Two of these go on every patch cord, 200,000 a year, to fasten the cable to each plug's metal tail. The tail is 3.4 mm across and 4.0 long, grooved, with a 0.2 mm chamfer at its end; aramid yarn lies over it. Measured from the tail's start, the 3.0 mm jacket begins at 6.0 in one plug and at 4.8 in the other. A 0.9 mm buffered fibre inside the jacket must stay free to slide. The joint has to hold 100 N indoors, and a soft boot is pushed over it afterwards, with a bore of 4.2 mm over the sleeve's first 4.0, narrowing to 3.7 by 4.8, and room for 8.6 of length. In one plug the boot's 3.7 lip snaps in front of the sleeve, whose front edge keeps the boot on.

Yarn and jacket differ in size, so the sleeve has two steps. As crimped, the front step has a 3.4 bore over the 4.0 mm tail and carries the pull through the yarn. The rear step closes to 2.8, only 0.2 under the jacket's size, which holds the jacket and leaves the buffer loose.

An inner cone between the steps seats on the tail's chamfer, so the assembler feels when the sleeve is home. At 8.5 long it covers 2.5 mm of jacket in one plug and 3.7 in the other.

Once crimped, the wall is 0.45 on both steps, 4.3 outside in front and 3.7 behind. A sleeve formed to these sizes would not go on: 2.8 is 0.2 too small for the jacket, and 3.4 leaves no room for yarn over the tail. So the sleeve is formed with bores of 3.8 in front and 3.2 behind and a wall of 0.41, which crimping thickens to 0.45. Its cone still meets the chamfer, between 3.2 and 3.4 across. The model below has these sizes for forming, 4.62 outside in front and 4.02 behind. I choose brass C260, cold formed and pierced, as the plain stepped shape has no undercut. Forming hardens it, so it is annealed before crimping or it could split. The 100 N grip depends on the crimp tool and has to be tested.

The model, in FreeCAD:

```python
"""Crimp sleeve. As formed, before crimping: the wide step goes over the tail and the yarn, the narrow one over the jacket. The cone inside seats on the tail's chamfer."""

import FreeCAD as App
import Part
from FreeCAD import Vector

EDGE = 0.2
TAIL_D = 3.4
TAIL_L = 4.0
SLEEVE_WALL, SLEEVE_L, SLEEVE_CONE = 0.41, 8.5, 0.8  # crimping thickens the wall to 0.45
YARN_BORE, JACKET_BORE = 3.8, 3.2  # crimped to 3.4 and 2.8, it grips the jacket and leaves the buffer free to slide
SLEEVE_D, SLEEVE_END_D = YARN_BORE + 2 * SLEEVE_WALL, JACKET_BORE + 2 * SLEEVE_WALL


def half_section(*points):
    """The closed outline through (diameter, z) points that a round piece is revolved from."""
    outline = [Vector(d / 2, 0, z) for d, z in points]
    return Part.Face(Part.makePolygon(outline + outline[:1]))


seat = TAIL_L - EDGE - (YARN_BORE - TAIL_D) / 2  # puts the cone in line with the tail's chamfer
sleeve = half_section(
    (YARN_BORE, 0), (SLEEVE_D, 0), (SLEEVE_D, TAIL_L), (SLEEVE_END_D, TAIL_L + SLEEVE_CONE), (SLEEVE_END_D, SLEEVE_L),
    (JACKET_BORE, SLEEVE_L), (JACKET_BORE, seat + (YARN_BORE - JACKET_BORE) / 2), (YARN_BORE, seat),
).revolve(Vector(0, 0, 0), Vector(0, 0, 1), 360)

result = sleeve
Part.show(result)
```
